- Seals the cover of a robot vacuum's dust bin, so that the fan draws through the filter and not past the rim
- Bin rim: flat land 3.2 wide, outer edge 123.8 × 128.6 mm, outer corners 7.7 mm radius in front and 27.7 mm at the rear
- Gap between rim and closed cover: 1.4 mm
- The cover is held by two small snap hooks at mid-length; all the seals' push must stay low, 5 N at most here
- Suction about 800 Pa; opened at every emptying
- Stays on the bin when the cover comes off
- Number needed: 50,000 a year

The rim is long and only two hooks hold the cover, so the seal has to be very soft. I use semi-closed-cell EPDM foam, which is airtight when squeezed and pushes with 3 kPa at 40 %. Open-cell foam would let air through.

The sheet is 2 mm thick. In the 1.4 mm gap it is squeezed by 30 %, enough to take up an uneven rim. The ring is 3.15 mm wide, just inside the land, and about 465 mm long. Its push is below 465 × 3.15 × 0.003 = 4.4 N.

It is cut in one piece on a steel-rule die, so there is no butt joint to leak. Adhesive tape on one face keeps it on the bin.

The part in FreeCAD (millimetres):

```python
"""Cover gasket."""

import math
import FreeCAD as App
import Part
from FreeCAD import Vector

TOP_Z = 78
SHELF_Z, SHELF_X, SHELF_FRONT, SHELF_BACK, SHELF_R, BIN_TOP, FLANGE = 64, 60.2, -42.2, 83, (6, 26), 72, 1.7
THIN_GASKET_T = 2


def frame(x0, x1, y0, y1, z, r, grow=0):
    """A rectangle at height z; r is its corner radius (front, rear)."""
    x0, x1, y0, y1 = x0 - grow, x1 + grow, y0 - grow, y1 + grow
    front, rear = r[0] + grow, r[1] + grow
    corners = [
        (x1 - front, y0 + front, front, -90),
        (x1 - rear, y1 - rear, rear, 0),
        (x0 + rear, y1 - rear, rear, 90),
        (x0 + front, y0 + front, front, 180),
    ]
    arcs = []
    for x, y, radius, start in corners:
        angles = [math.radians(start + a) for a in (0, 45, 90)]
        arcs.append([Vector(x + radius * math.cos(a), y + radius * math.sin(a), z) for a in angles])
    edges = []
    for i, points in enumerate(arcs):
        edges.append(Part.Arc(*points).toShape())
        edges.append(Part.LineSegment(points[2], arcs[(i + 1) % 4][0]).toShape())
    return Part.Wire(edges)


def shelf_box(root, tip, grow):
    wire = frame(-SHELF_X, SHELF_X, SHELF_FRONT, SHELF_BACK, root, SHELF_R, grow)
    return Part.Face(wire).extrude(Vector(0, 0, tip - root))


gasket = shelf_box(BIN_TOP, BIN_TOP + THIN_GASKET_T, FLANGE)
gasket = gasket.cut(shelf_box(SHELF_Z, TOP_Z, -1.45))

result = gasket
Part.show(result)
```
